The servo of a rotary table drives its worm through a 2:1 pair; this is the gear on the worm. Its mate has 28 teeth, module 1, pressure angle 20 degrees, and lies 42 mm away.

From the shaft's shoulder, along the worm's axis: the seat is 14 mm across with a 5 mm key to DIN 6885 and ends at 11.8 mm, with an M5 thread in its end. The pinion's teeth run from −0.5 to 12.5 mm. The motor plate's inner face stands at 19 mm. The housing's pocket is 61 mm across and starts at −3 mm.

When the worm is adjusted, the fitter resets the motor plate with a 22 mm plug gauge pushed through it on the worm's axis. The gear must locate that gauge. Torque is 1.7 N m at 900 rpm, in grease. Yearly need: 1,200.

Twice 28 teeth gives 56, and module 1 puts the centres at (28 + 56)/2 = 42 mm. The gear is 58 mm over its tips, 1.5 mm clear of the pocket all round.

Tooth force is only about 60 N (1.7 N m at 28 mm), so a 12 mm face is ample. I chose 31CrMoV9 for wear: the blank is turned and broached, the teeth are hobbed on the bore and then nitrided, which leaves them true without grinding. The bore is honed.

The hub is 12 mm long against an 11.8 mm seat, so an end washer clamps the gear and not the shaft. A collar 30 mm across stands 5 mm beyond the teeth. Its 22 mm bore takes the washer and, beyond it, the plug gauge, whose end must be hollow to clear the screw's head. It ends 2 mm short of the motor plate.

The part in CadQuery (millimetres):

```python
"""Input gear, drawn about z, the worm's axis. The shaft's shoulder lies at z = 73, and z rises towards the motor plate."""

from math import acos, cos, pi, radians, sin, tan
import cadquery as cq

GEAR_MODULE = 1
GEAR_TEETH = 56
BACKLASH = 0.03
GEAR_X = 73
GEAR_W = 12
SHAFT_D = 14
SHAFT_KEY = 5
KEY_PROUD = 2.3
GAUGE_D, COLLAR_D, COLLAR_END = 22, 30, 90  # a plug gauge through the motor plate into the gear's collar sets the gears' centres
COLLAR_W = COLLAR_END - GEAR_X - GEAR_W


def tooth_space(module, teeth):
    """What a 20 degree hob takes from a blank between two teeth, about the x axis."""
    pitch_r = module * teeth / 2
    base_r, root_r, tip_r = pitch_r * cos(radians(20)), pitch_r - 1.25 * module, pitch_r + 1.1 * module

    def flank(r, side):
        roll = acos(min(base_r / r, 1))
        half = (pi * module / 2 + BACKLASH) / (2 * pitch_r) - tan(radians(20)) + radians(20) + tan(roll) - roll
        return r * cos(half), side * r * sin(half)

    return (
        cq.Workplane("XY", origin=(0, 0, GEAR_X - 1))
        .moveTo(*flank(root_r, -1))
        .threePointArc(flank(pitch_r, -1), flank(tip_r, -1))
        .lineTo(*flank(tip_r, 1))
        .threePointArc(flank(pitch_r, 1), flank(root_r, 1))
        .close()
        .extrude(GEAR_W + 2)
    )


# blank
collar = cq.Workplane("XY", origin=(0, 0, GEAR_X + GEAR_W)).circle(COLLAR_D / 2).extrude(COLLAR_W)
blank = (
    cq.Workplane("XY", origin=(0, 0, GEAR_X))
    .circle(GEAR_MODULE * (GEAR_TEETH + 2) / 2)
    .extrude(GEAR_W)
    .edges("%CIRCLE")
    .chamfer(0.3)
    .union(collar)
    .faces(">Z")
    .workplane()
    .cboreHole(SHAFT_D, GAUGE_D, COLLAR_W)
)

# chamfers of the collar's end and of the shaft's bore
blank = blank.faces(">Z").edges().chamfer(0.5)
blank = blank.faces("<Z").edges(cq.selectors.RadiusNthSelector(0)).chamfer(0.5)
blank = blank.edges(cq.selectors.RadiusNthSelector(0)).edges(">Z").chamfer(0.3)

# teeth and keyway
space = tooth_space(GEAR_MODULE, GEAR_TEETH).val()
spaces = cq.Workplane("XY").polarArray(0, 0, 360, GEAR_TEETH).eachpoint(lambda loc: space.moved(loc))
keyway = cq.Workplane("XY", origin=(0, 0, GEAR_X - 1)).box(
    SHAFT_D / 2 + KEY_PROUD, SHAFT_KEY, GEAR_W + 2, centered=(False, True, False)
)

result = blank.cut(spaces).cut(keyway)
```
